A carbon-fibre rod keeps a robot's wrist level by pushing and pulling. This part ends the rod at either side and joins it to a bought rod end.

- Rod: tube of Ø40 outside.
- Rod end: M16 female thread, 28 mm deep. Its end face is to stand 12 mm from this part's face, with an 8 mm lock nut between them.
- The rod's length is set by turning the rod ends when the wrist is levelled, then locked.
- Load: 2 kN, push or pull, reversing with every cycle.
- Damp, dusty packing rooms. Carbon fibre makes many bare metals corrode where they touch.
- Other rods pass nearby: no more than Ø55.
- Two per machine, 200 a year.

Aluminium in contact with carbon corrodes in damp air, so this is 303 stainless, which also turns easily. The part is a cup with a stud, made in one piece so that no further joint can work loose.

The cup is bored Ø40.3 and leaves 0.15 mm all round for glue. It grips 38 mm of tube: 2,000 N over π × 40 × 38 = 4,800 mm² is 0.4 MPa, very little for epoxy. Its outside is Ø45, so the wall is a little over 2 mm, and a 6 mm floor joins it to the stud.

The M16 stud is 32 long. After the 12 mm gap, 20 mm of it sits in the rod end, and there is room left to adjust. The Ø13 relief at its root is the weakest section: 2,000 / 133 = 15 MPa.

The model, in build123d:

```python
"""Rear ferrule."""

from functools import cache
from build123d import *

LEAD = 0.5  # lead-in chamfer of seats and spigots
GLUE = 0.3  # on the diameter of a bonded socket
REAR_TUBE = 40
FERRULE_L = 44
FERRULE_FLOOR = 6


def outline(points):
    """A polygon; a third number rounds that corner."""
    with BuildSketch() as sketch:
        Polygon(*[p[:2] for p in points], align=None)
        for p in points:
            if len(p) > 2 and p[2]:
                fillet(sketch.vertices().sort_by_distance((p[0], p[1], 0))[0], p[2])
    return sketch.sketch


def half_section(profile):
    """Corners (diameter, z) as (radius, z); a third number chamfers that corner."""
    points = [Vector(p[0] / 2, p[1]) for p in profile]
    cut = []
    for k, p in enumerate(profile):
        near = (points[k - 1], points[(k + 1) % len(points)])
        cut += [points[k] + (q - points[k]).normalized() * p[2] for q in near] if len(p) > 2 and p[2] else [points[k]]
    return [(p.X, p.Y) for p in cut]


def turned(profile, spots=((0, 0),), plane=Plane.XY, mode=Mode.ADD):
    """Revolves a profile of (diameter, z) about the plane's normal, at each spot."""
    shape = revolve(Plane.XZ * outline(half_section(profile)), Axis.Z, mode=Mode.PRIVATE)
    with Locations(*[plane.location * Pos(u, v) for u, v in spots]):
        add(shape, mode=mode)


def ferrule(tube):
    """Bonded over a rod's end; its M16 stud takes the rod end and the lock nut."""
    turned([(0, -32), (16, -32, 1.5), (16, -4), (13, -4), (13, 0), (tube + 5, 0, 2), (tube + 5, FERRULE_L, LEAD), (tube + GLUE, FERRULE_L, LEAD), (tube + GLUE, FERRULE_FLOOR), (0, FERRULE_FLOOR)])


@cache
def make_rear_ferrule():
    with BuildPart() as end:
        ferrule(REAR_TUBE)
    return end.part


result = make_rear_ferrule()
```
